The side walls of our robot pedestal are flat steel plates, 25 mm thick, 800 mm long and 654 mm high. Design an upright stiffener for their outer face, so that the plate resists bending in and out between floor and top. Two go on each wall, centred 255 mm behind and 42 mm in front of the robot's vertical axis.

The stiffener stands on the floor plate and meets the underside of the top plate, 654 mm above. The top overhangs the wall's outer face by 25 mm, and nothing may stick out past it. Each wall carries up to 47 kN vertically in a hard stop. The pedestal is mild steel and is painted as a whole. We use 1,200 a year.

A square bar does this with a single saw cut. I choose 20 × 20 mm S235, 654 mm long, which welds readily to the mild steel wall and needs no machining.

Placed on the outer face, the bar works far from the plate's middle. A strip of wall 100 mm wide has a second moment of area of 130,000 mm⁴. With the bar welded on it has 318,000 mm⁴, about 2.4 times as much, for 2 kg of steel. The 47 kN on the wall is only 2.4 MPa over its 800 × 25 mm section, so the rib is there for stiffness.

At 20 mm deep it ends 5 mm inside the top plate's edge. A square section also has no wrong way round, which helps with 1,200 a year to place and weld.

CAD program (CadQuery, mm):

```python
"""Pedestal rib, drawn lying down: its length runs along y, and the origin is the middle of the face that is welded to the wall."""

import cadquery as cq

PEDESTAL_HEIGHT = 750
TOP_THICK = 46
FLOOR_THICK = 50
RIB_THICK = 20
WALL_HEIGHT = PEDESTAL_HEIGHT - TOP_THICK - FLOOR_THICK

thickness = RIB_THICK

plate = cq.Workplane("XY").rect(RIB_THICK, WALL_HEIGHT).extrude(thickness)

result = plate
```
